A small seesaw has to carry the release motion of a mechanical hand across to its thumb lock. It turns on a 3 mm steel pin between lugs 5.8 mm apart.

Looking along the pin, with the pin as datum and "up" toward the back of the hand: on the left, 27.5 mm out and 13.1 mm up, the trigger's flat rib pushes down by about 2 mm. On the right, 20.8 mm out and 2.2 mm up, the thumb's pawl has to be pushed up by at least 0.9 mm. Freeing a loaded thumb takes up to 38 N on the left. Flex is lost stroke, so keep it stiff. Tolerances add up over several parts, so a technician should be able to adjust the release point. It works indoors; we make 20 a year.

The arm ratio turns 2 mm of push into 2 × 20.8 / 27.5 = 1.5 mm at the pawl. That is 0.6 more than needed, which flex and play under load can use up, so stiffness decides the shape. The moment at the pin is 38 × 27.5 = 1045 N mm. A plain bent arm 4.4 mm deep and 5 mm thick would see 65 MPa there, more than PLA bears. A web therefore fills the bend, from 4 mm below the pin to 10 mm above it, and brings the stress at the pin under 10 MPa.

At 5 mm thick it has 0.4 mm of play at each lug. All loads lie in its plane, so it is printed flat and solid in PLA, and the eye is reamed.

The right arm ends in a 2.2 mm radius that rolls on the pawl. The left ends in an open curl of 3.8 mm outer radius, 2.6 mm thick, which slides on the rib. Warmed, the curl can be bent a little, and that sets the release point.

The part in CadQuery (millimetres):

```python
"""Thumb lever. A deep seesaw about its pin: the lever plate pushes the curl toward the palm, and the other arm lifts the thumb pawl. Bending the warmed curl sets the release."""

from math import cos, radians, sin
import cadquery as cq

SMALL_LEAD_IN = 0.3
PIN_SEAT_D = 3.1
THUMB_X = 17
PAWL_Y = 5
PAWL_BACK = 4
HEEL_GAP = 0.15
PLATE_RIB_H = 7
THUMB_PAWL_W = 6
THUMB_PAD_Y = -8.8
ROCKER_X = -1
ROCKER_Y = -11
ROCKER_TILT = 30
ROCKER_T, ROCKER_W, ROCKER_EYE_R, ROCKER_CURL_L, ROCKER_GAP = 5, 4.4, 5, 27.5, 0.05
ROCKER_BELLY, ROCKER_BACK = 4, 10  # a web fills the lever's bend, so far before and behind its pin
CURL_R, CURL_T, CURL_FROM, CURL_SWEEP = 3.8, 2.6, 45, 200


def polar(r, angle):
    return cq.Vector(r * cos(radians(angle)), r * sin(radians(angle)))


PLATE_Y = PAWL_Y + PAWL_BACK + HEEL_GAP

tip = cq.Vector((THUMB_X - ROCKER_X) / cos(radians(ROCKER_TILT)), THUMB_PAD_Y - ROCKER_GAP - ROCKER_W / 2 - ROCKER_Y)
curl, mid = cq.Vector(-ROCKER_CURL_L, PLATE_Y - PLATE_RIB_H - ROCKER_GAP - CURL_R - ROCKER_Y), CURL_R - CURL_T / 2
knee = tip.x - THUMB_PAWL_W

web = (
    cq.Workplane("XY")
    .polyline([
        curl + polar(CURL_R, CURL_FROM),
        curl + polar(CURL_R - CURL_T, CURL_FROM),
        curl + polar(CURL_R, -CURL_FROM),
        polar(ROCKER_EYE_R, 250),
        (0, -ROCKER_BELLY),
        (knee, -ROCKER_BELLY),
        tip + polar(ROCKER_W / 2, 290),
        tip + polar(ROCKER_W / 2, 90),
        (knee, tip.y + ROCKER_W / 2),
        (knee - ROCKER_W / 2, tip.y + ROCKER_W),
        (0, ROCKER_BACK),
    ])
    .close()
    .extrude(ROCKER_T / 2, both=True)
)
eye = cq.Workplane("XY").circle(ROCKER_EYE_R).extrude(ROCKER_T / 2, both=True)
nose = cq.Workplane("XY").moveTo(tip.x, tip.y).circle(ROCKER_W / 2).extrude(ROCKER_T / 2, both=True)

# the curl is an arc-shaped slot with round ends
curl_end = CURL_FROM + CURL_SWEEP
curl_half = CURL_FROM + CURL_SWEEP / 2
start = polar(CURL_R, CURL_FROM)
hook = (
    cq.Workplane("XY")
    .center(curl.x, curl.y)
    .moveTo(start.x, start.y)
    .threePointArc(polar(CURL_R, curl_half), polar(CURL_R, curl_end))
    .threePointArc(polar(mid, curl_end) + polar(CURL_T / 2, curl_end + 90), polar(CURL_R - CURL_T, curl_end))
    .threePointArc(polar(CURL_R - CURL_T, curl_half), polar(CURL_R - CURL_T, CURL_FROM))
    .threePointArc(polar(mid, CURL_FROM) + polar(CURL_T / 2, CURL_FROM - 90), start)
    .close()
    .extrude(ROCKER_T / 2, both=True)
)

pin_seat = cq.Workplane("XY").circle(PIN_SEAT_D / 2).extrude(ROCKER_T, both=True)

lever = (
    web.union(eye)
    .union(nose)
    .union(hook)
    .cut(pin_seat)
    .edges("%CIRCLE")
    .filter(lambda e: abs(e.radius() - PIN_SEAT_D / 2) < 0.01)
    .chamfer(SMALL_LEAD_IN)
)

result = lever
```
